Mains-fed coils, up to 340 V peak, must be kept off a steel stator core. Two identical parts do this, one pushed in from each end, so we need 40,000 a year.

The core is 36 mm long, 62.4 mm in outside diameter and 26 mm in bore. It has 12 teeth with parallel flanks 3.6 mm apart. The slots run from 16 mm radius to 29 mm, where the tooth tips begin, and open outward by a mouth 2.4 mm wide. A needle lays the wire through these mouths. The end turns rise up to 6 mm above the core and must not slide inward or outward while being wound.

A cut-out stops the motor at 120 °C. The wound stator is potted afterwards, and the resin fills what gaps are left. Material near the coils has to be flame retardant.

Twelve liners hang from one star-shaped end plate, so a single push insulates every slot and the core's end. PA6 of V0 grade is tough enough to slide over sheet edges and is injection moulded.

The liners are 17.8 mm long. Two of them leave 0.4 mm free in the middle of the 36 mm core, so they never hold each other off the ends. In that slit only enamel and resin insulate, which the high-voltage test has to prove.

Half a degree of draft on both faces thins a liner from 1.1 mm at the plate to 0.8 mm at its tip. It enters the slot easily and leaves the mould. Two fences, 1.1 mm thick and 3 mm above the plate, stand inside and outside the end turns and guide the winding. The slot mouths stay open for the needle.

The part in CadQuery (millimetres):

```python
"""Slot insulator. A half shell: a star on the core's end (z = 0), a liner down each slot, and two fences for the end turns."""

from math import cos, radians, sin, tan
import cadquery as cq

CUP_D = 78
CUP_T = 2
MAGNET_T = 5
SLOTS = 12
AIR_GAP = 0.8
YOKE_R, SHOE_R, TOOTH_W, SLOT_MOUTH = 16, 29, 3.6, 2.4
LINER_T, LINER_L, LINER_IN, LINER_OUT, FENCE_H, FENCE_T, PLASTIC_DRAFT = 1.1, 17.8, 15.3, 30.4, 3, 1.1, 0.5
CORE_D = CUP_D - 2 * (CUP_T + MAGNET_T + AIR_GAP)


def slot_corners(inset):
    """A winding slot about the X axis, between two parallel teeth."""
    half = radians(180 / SLOTS)
    floor, flank, shoe = YOKE_R + inset, TOOTH_W / 2 + inset, SHOE_R - inset
    side = [(floor, floor * tan(half) - flank / cos(half)), (shoe * cos(half) + flank * sin(half), shoe * sin(half) - flank * cos(half))]
    return [*[(x, -y) for x, y in side], (shoe / cos(half), 0), *side[::-1]]


def slot_plug(top, tip):
    """A drafted slot, from its inset at z = 0 to its inset at the liner's tip."""
    return (
        cq.Workplane("XY")
        .polyline(slot_corners(top)).close()
        .workplane(offset=-LINER_L)
        .polyline(slot_corners(tip)).close()
        .loft(ruled=True)
    )


def ring(inner, outer, high):
    return cq.Workplane("XY").circle(outer).circle(inner).extrude(high)


def around(body):
    """One copy of the body in each slot."""
    return (
        cq.Workplane("XY")
        .polarArray(0, 180 / SLOTS, 360, SLOTS)
        .eachpoint(lambda loc: body.val().moved(loc))
    )


lean = LINER_L * tan(radians(PLASTIC_DRAFT))
mouth = (
    cq.Workplane("YZ", origin=(CORE_D / 2, 0, 0))
    .polyline([
        (-SLOT_MOUTH / 2 - lean, -LINER_L),
        (SLOT_MOUTH / 2 + lean, -LINER_L),
        (SLOT_MOUTH / 2, 0),
        (-SLOT_MOUTH / 2, 0),
    ])
    .close()
    .extrude(-2 * SLOT_MOUTH)
)
liner = slot_plug(0, lean).cut(slot_plug(LINER_T, LINER_T - lean)).cut(mouth)

opening = (
    cq.Workplane("XY")
    .polyline(slot_corners(LINER_T)).close()
    .extrude(LINER_T + FENCE_H)
    .union(cq.Workplane("XY").center(SHOE_R, 0).rect(YOKE_R, SLOT_MOUTH).extrude(LINER_T + FENCE_H))
)
shell = (
    ring(LINER_IN, LINER_OUT, LINER_T)
    .union(ring(LINER_IN, LINER_IN + FENCE_T, LINER_T + FENCE_H))
    .union(ring(LINER_OUT - FENCE_T, LINER_OUT, LINER_T + FENCE_H))
    .cut(around(opening))
    .union(around(liner))
)

result = shell
```
